An aileron servo lies in a survey drone's wing on a removable cover. The lower skin is only 0.3 mm thick, so the cover's screws need something to hold on to. That is your piece, 150 a year.

Take the servo's output axis as datum, with x = 0 in the plane of its arm; x outboard, y aft, z up, mm. The skin opening runs from x -11 to 42 and y -32 to 16, with 4.5 corner radii. The skin's inside is at about z -8 along the front edge and -6.2 along the rear. The cover's inner face is at z -5, with 2.2 tapping screws, 6.5 long, at x -6.5 and 37.5, y -27.5 and 11.5. The servo, x 2.5 to 33.5 and y -23 to 7, with lugs at x 14 to 22 that reach y -30.2 and 14.2, must pass through with the cover. The foam pocket leaves x -15.2 to 50.2, y -36.2 to 24.2, up to z 6.5.

A stalled servo pulls the cover fore and aft with 50 N, which acts at the arm's link, at x -5 and z -15.

Shared evenly by four screws, 50 N would be 12.5 N each. But the link pulls 20.5 mm inboard of their middle, which turns the cover with 50 x 20.5 = 1025 N mm, so the two inboard screws take about 20 N each sideways. It also pulls 10 mm below the cover's inner face, which adds 50 x 10 / (2 x 39) = 6.4 N along a screw. That is little for a screw in PA12, but the skin can't hold a thread. The frame spreads that pull into a glued ring round the opening.

The ring is 4 mm wide and follows the skin's curve underneath, so its height changes from front to back; its top is flat at z = -3.5. Sintered PA12 gives that fitted underside without a tool. It is hidden, so it stays unpainted.

At each corner a 10 x 10 mm boss, 6 mm high, has a 1.7 mm pilot hole. The undersides lie at z = -5, where the cover stops against them. The servo's corners come close here: the bosses have 4.5 mm corner radii, which leave about 0.8 mm for it to pass. The middle of the ring is completely open.

CAD program (build123d, mm):

```python
"""Port servo frame, drawn where it lies in the wing: the servo's datum is at x 859, y 8, z -1.5."""

import math
from functools import cache
from build123d import *

SKIN = 0.3
BOND = 0.18
EDGE = 1.4  # thickness of every trailing edge
CUTTER_R = 2  # inside corners of routed openings
WING_NOSES = ((108, -176), (432, -145), (885, -72), (1180, 7))  # x and y along the leading edge
WING_TE, WING_THICK, CAMBER = 136, 0.125, 0.02
ROOT_X, TIP_X = WING_NOSES[0][0], WING_NOSES[-1][0]
FLAP_CHORD = 36
AILERON_X = 859
AILERON_Z = 2.3
HINGE_Y = WING_TE - FLAP_CHORD
SERVO_T = 10
BAY_X, BAY_Y, BAY_RIM, BAY_R = (-11, 42), (-32, 16), 4, 4.5
BAY_SCREWS = [(x, y) for x in (BAY_X[0] + BAY_R, BAY_X[1] - BAY_R) for y in (BAY_Y[0] + BAY_R, BAY_Y[1] - BAY_R)]
WING_SERVO = (-92, -3.8)
PILOT = {2.2: 1.7, 2.9: 2.3}


def spline(points, ways=None):
    """A curve through points at even steps, so that the sections of a loft match point for point."""
    return Edge.make_spline(points, ways, parameters=list(range(len(points))), scale=False)


def foil_point(chord, thick, camber, s):
    """NACA four-figure section: distance from the nose, and height. s runs from -1 (tail, below) through 0 (nose) to 1."""
    u, r = s * s, abs(s)
    half = 5 * thick * chord * (0.2969 * r - 0.126 * u - 0.3516 * u ** 2 + 0.2843 * u ** 3 - 0.1036 * u ** 4) + EDGE / 2 * u
    return chord * u, 4 * camber * chord * u * (1 - u) + math.copysign(half, s)


def foil_face(foil, inset=0.0):
    """The section (nose, chord, thickness, camber), inset square to its outline, for a sketch on a YZ plane."""
    nose, *form = foil

    def at(s):
        (y, z), (ya, za), (yb, zb) = (foil_point(*form, s + d) for d in (0, -1e-5, 1e-5))
        run = math.hypot(yb - ya, zb - za)
        return Vector(nose + y + inset * (zb - za) / run, z - inset * (yb - ya) / run)
    end = 1.0
    while foil_point(*form, end)[1] - foil_point(*form, -end)[1] < 2 * inset + 0.3:
        end -= 0.0001
    points = [at(end * k / 14) for k in range(14, -15, -1)]
    return Face(Wire([spline(points), Edge.make_line(points[-1], points[0])]))


def foil_wire(x, foil, inset=0.0, rise=0.0):
    return (Plane((x, 0, rise), (0, 1, 0), (1, 0, 0)) * foil_face(foil, inset)).outer_wire()


def wing_foil(x):
    """The wing's section at x; the leading edge is the cubic through its four points."""
    nose = sum(y * math.prod((x - b) / (a - b) for b, _ in WING_NOSES if b != a) for a, y in WING_NOSES)
    return nose, WING_TE - nose, WING_THICK, CAMBER


@cache
def wing_body(inset=0.0):
    """The port wing, from inside the pod to past the seam of the tip."""
    first, last = ROOT_X - 48 - inset, TIP_X + 16 + inset
    return Solid.make_loft([foil_wire(x, wing_foil(x), inset) for x in (first + (last - first) * k / 8 for k in range(9))])


def window(x0, x1, y0, y1, r=CUTTER_R):
    """A rectangle with round corners."""
    with BuildSketch() as sketch:
        with Locations(((x0 + x1) / 2, (y0 + y1) / 2)):
            RectangleRounded(abs(x1 - x0), abs(y1 - y0), r)
    return sketch.sketch


WING_BAY = (AILERON_X, HINGE_Y + WING_SERVO[0], AILERON_Z + WING_SERVO[1])


def bay_opening(bay, grow=0.0):
    return window(bay[0] + BAY_X[0] - grow, bay[0] + BAY_X[1] + grow, bay[1] + BAY_Y[0] - grow, bay[1] + BAY_Y[1] + grow, BAY_R + grow)


def servo_frame(body, bay):
    """A ring that is bonded inside the lower skin, with a boss for each screw of the cover"""
    seat = bay[2] - SERVO_T / 2
    with BuildPart() as frame:
        with BuildSketch(Plane.XY.offset(seat + 1.5)):
            add(bay_opening(bay, BAY_RIM))
            add(bay_opening(bay), mode=Mode.SUBTRACT)
        extrude(amount=-12)
        with BuildSketch(Plane.XY.offset(seat)):
            with Locations(*[(bay[0] + x, bay[1] + y) for x, y in BAY_SCREWS]):
                RectangleRounded(2 * BAY_R + 1, 2 * BAY_R + 1, BAY_R)
                Circle(PILOT[2.2] / 2, mode=Mode.SUBTRACT)
        extrude(amount=6)
        add(body(SKIN + BOND), mode=Mode.INTERSECT)
    return frame.part


@cache
def make_port_servo_frame():
    return servo_frame(wing_body, WING_BAY)


result = make_port_servo_frame()
```
